Above the upper edge of a transformer's outer winding, something has to keep the wire from creeping towards the end of the coil. Take the top of the wire as height zero and the coil's vertical axis as centre; the coil ends at 3.5 mm.

The ring-shaped space lies between a barrier, 90.1 x 64.4 mm outside, and a cover, 110.5 x 81.8 mm inside. The winding has four layers with a 0.13 mm paper between each two, and these papers run on up to the coil's end. Both wire ends rise through this space in sleeving 2.8 mm across. One is 46.6 mm out along the long axis and 4 mm to one side; the other is 53.0 mm out and 12 mm to the other side. The coil is class 130 and is varnished. Production is 5,000 coils a year.

The margin grows with the winding: a filler strip of aramid paper is wound in beside each layer, so it ends up as thick as the winding below it, 8.7 mm on the long sides and up to 10.2 mm at the bowed short ones. No separate ring has to be fitted.

The filler is 2 mm high and backs up the end turns. The three layer papers stand 1.5 mm above it, up to the coil's end at 3.5 mm. Their free edges are about 0.4 mm thick once varnished.

The strips are parted where the two sleeved wire ends come up. Each opening is 4 mm across, which leaves 0.6 mm round the 2.8 mm sleeving. One wire leaves the first layer and lies close to the barrier, and the other leaves the last and lies close to the cover, so each opening breaks through the face beside it.

CAD program (CadQuery, mm):

```python
"""Secondary top margin."""

from math import sqrt
import cadquery as cq

TONGUE = 44.4
WINDOW_H = 1.5 * TONGUE
STACK = 68  # gauged under pressure, to half a sheet
TUBE_PLAY, WEDGE_GAP = 0.45, 0.5  # a flangeless tube with the EI bobbin's bore: 0.9 over the tongue, 1 over the stack
TUBE_R, TUBE_T = 0.8, 1.2
BARRIER_T = 0.6
MARGIN = 3.5  # the wire stops this far short of the paper's edge
LAYER_PAPER, WIRE_ENAMEL = 0.13, 0.08  # a paper between two layers, and what enamel adds to a wire's diameter
BULGE = 1.05  # layers don't lie dead flat on the coil's sides
EDGE_T, EDGE_STANDS = 0.4, 1.5  # a layer paper's free edge, thick with varnish, and its height over the filler
SLEEVE_WALL = 0.4  # glass sleeving on all four winding ends
CORNER_X = STACK / 2 + WEDGE_GAP - TUBE_R
CORNER_Y = TONGUE / 2 + TUBE_PLAY - TUBE_R


class Turn:
    """One face of the coil in plan: its radius round the tube's corners, and how far it bows out at both noses."""

    def __init__(self, r, bow):
        self.r = r
        self.bow = bow

    def grown(self, by, bow=0):
        return Turn(self.r + by, self.bow + bow)

    @property
    def nose_r(self):
        return self.r + (CORNER_Y**2 + self.bow**2) / (2 * self.bow)

    def x(self, y=0):
        sag = self.nose_r - sqrt(self.nose_r**2 - y**2) if self.bow else 0
        return CORNER_X + self.r + self.bow - sag


class Winding:
    def __init__(self, inner, bow, layers, wire, bend):
        self.inner = inner
        self.bow = bow
        self.layers = layers
        self.wire = wire
        self.bend = bend  # radius of its ends' middle line: over two diameters, so that the enamel stretches less than a quarter

    @property
    def build(self):
        return BULGE * (self.layers * (self.wire + WIRE_ENAMEL) + (self.layers - 1) * LAYER_PAPER)

    @property
    def sleeve_bore(self):
        return round(self.wire + WIRE_ENAMEL, 1)

    @property
    def sleeve_d(self):
        return self.sleeve_bore + 2 * SLEEVE_WALL

    def at(self, layer):
        """The face that lies over so many layers."""
        return self.inner.grown(self.build * layer / self.layers, self.bow * layer / self.layers)

    @property
    def outer(self):
        return self.at(self.layers)


BORE = Turn(TUBE_R, 0)
PRIMARY = Winding(BORE.grown(TUBE_T), bow=1, layers=5, wire=1.29, bend=3)  # 16 AWG
SECONDARY = Winding(PRIMARY.outer.grown(BARRIER_T), bow=1.5, layers=4, wire=1.9, bend=4)
LEAD_Y = 12
TAIL_Y = LEAD_Y - 2 * SECONDARY.bend  # how far to one side of the long axis the start rises
TAIL_PLAY, TAIL_ROOM = 0.2, 0.6  # beside a sleeved end, to the face that it rises along and in the margin


def plan(turn):
    """All that lies inside a turn."""
    side = CORNER_Y + turn.r
    knee_y = CORNER_Y * turn.nose_r / (turn.nose_r - turn.r)
    knee_x = turn.x(knee_y)
    return (
        cq.Workplane("XY")
        .moveTo(-CORNER_X, side)
        .lineTo(CORNER_X, side)
        .tangentArcPoint((knee_x, knee_y), relative=False)
        .threePointArc((turn.x(), 0), (knee_x, -knee_y))
        .tangentArcPoint((CORNER_X, -side), relative=False)
        .lineTo(-CORNER_X, -side)
        .tangentArcPoint((-knee_x, -knee_y), relative=False)
        .threePointArc((-turn.x(), 0), (-knee_x, knee_y))
        .tangentArcPoint((-CORNER_X, side), relative=False)
        .close()
    )


def band(inner, outer, height):
    return plan(outer).extrude(height).cut(plan(inner).extrude(height))


def tail_roots(winding):
    """Where, in plan, the start leaves the first layer and the finish the last. Only the sign of z counts: it tells top from bottom, and an odd number of layers finishes at the bottom."""
    clear = winding.sleeve_d / 2 + TAIL_PLAY
    return [cq.Vector(winding.inner.x(TAIL_Y) + clear, TAIL_Y, WINDOW_H / 2),
            cq.Vector(winding.outer.x(LEAD_Y) - clear, -LEAD_Y, (-1) ** winding.layers * WINDOW_H / 2)]


winding = SECONDARY
up = 1

edge = band(winding.inner, winding.outer, MARGIN - EDGE_STANDS)
for layer in range(1, winding.layers):
    face = winding.at(layer)
    edge = edge.union(band(face.grown(-EDGE_T / 2), face.grown(EDGE_T / 2), MARGIN))

tails = [(root.x, up * root.y) for root in tail_roots(winding) if root.z * up > 0]
edge = edge.cut(
    cq.Workplane("XY").pushPoints(tails).circle(winding.sleeve_d / 2 + TAIL_ROOM).extrude(MARGIN)
)

result = edge
```
